- Sets the spring tension of a pedal's heel jaw. The rider turns it from above with a 3 mm key; clockwise must tighten.
- Datum: the seat inside the plastic jaw, facing down.
- Jaw: 5.2 mm hole upwards through a 3.2 mm floor. On the seat stand two ribs, 0.25 mm high and 5.8 mm apart, in a slot 8.3 mm wide.
- Plate: 4 mm thick, tapped M4 x 0.5 with the hand to suit, and kept from turning. Its lower face travels from 5.95 mm below the seat at the lightest setting to 7.7 mm at the hardest, where this part must stop it.
- The springs push the plate, and so this part, up against the seat with up to 380 N.
- The setting must hold on the road and be countable.
- Mud and salt water; 100,000 a year.

Tightening drives the plate down, away from the key. A right-hand thread would draw it up when turned clockwise, so this one is left-handed.

A flange 8 mm across and 1.2 mm thick takes the thrust. Less the hole, it bears on about 20 mm2, or 19 MPa on the plastic. Two flats 5.6 mm apart let it drop between the ribs at each half turn. The springs hold it there, and 1.75 mm of travel at 0.5 mm pitch gives seven clicks.

The 5 mm head passes up through the hole and holds the hexagon socket. The shank ends 7.7 mm below the seat; its tip is staked out to 4.7 mm once the plate is on, and that is the stop.

I cold head it in 23MnB4, trim the flats, roll the thread and zinc plate it.

The part in FreeCAD (millimetres):

```python
"""Adjuster bolt, staked. Z = 0 is the seat in the jaw, and +Z points down, away from the key."""

from math import cos, pi, radians, sin

import FreeCAD as App
import Part
from FreeCAD import Vector

LEAN = 15
WIRE = 2
COIL_R = 4.25
LEG_L = 8.6
COIL_OUT = COIL_R + WIRE / 2
BOLT_D = 4
BOLT_PITCH = 0.5
BOLT_AF = 3.05
BOLT_HEAD_D, BOLT_HEAD_L, BOLT_FLANGE_D, BOLT_FLANGE_T, STAKE_D, STAKE_T = 5, 6.5, 8, 1.2, 4.7, 1.2
CLICK_AF = 5.6
NUT_T = 4
NUT_TRAVEL = (-0.5, 1.25)
NUT_W = -LEG_L * sin(radians(LEAN)) - COIL_OUT * cos(radians(LEAN))  # the plate's lower face, where the tips of the springs' legs lie; _W sizes count down from the jaw's pivot, along the bolt
FLOOR_W = NUT_W - NUT_T + NUT_TRAVEL[0]
SEAT_W = FLOOR_W - 1.5 * BOLT_PITCH - BOLT_FLANGE_T  # the plate stops short of the thread's run-out
BOLT_L = NUT_W + NUT_TRAVEL[1] - SEAT_W


def click_flange():
    flats = Part.makeBox(
        2 * BOLT_FLANGE_D, CLICK_AF, BOLT_FLANGE_T, Vector(-BOLT_FLANGE_D, -CLICK_AF / 2, 0)
    )
    return Part.makeCylinder(BOLT_FLANGE_D / 2, BOLT_FLANGE_T).common(flats)


tip = (STAKE_D, STAKE_T)

head = Part.makeCylinder(BOLT_HEAD_D / 2, BOLT_HEAD_L, Vector(0, 0, -BOLT_HEAD_L))
head = head.makeChamfer(0.3, [e for e in head.Edges if e.CenterOfMass.z < -BOLT_HEAD_L + 0.01])
shank = Part.makeCylinder(BOLT_D / 2, BOLT_L)
stake = Part.makeCylinder(tip[0] / 2, tip[1], Vector(0, 0, BOLT_L))

socket_r = BOLT_AF / cos(radians(30)) / 2
corners = [
    Vector(socket_r * cos(i * pi / 3), socket_r * sin(i * pi / 3), -BOLT_HEAD_L) for i in range(6)
]
socket = Part.Face(Part.makePolygon(corners + corners[:1])).extrude(Vector(0, 0, BOLT_AF))

result = head.multiFuse([click_flange(), shank, stake]).cut(socket).removeSplitter()
Part.show(result)
```
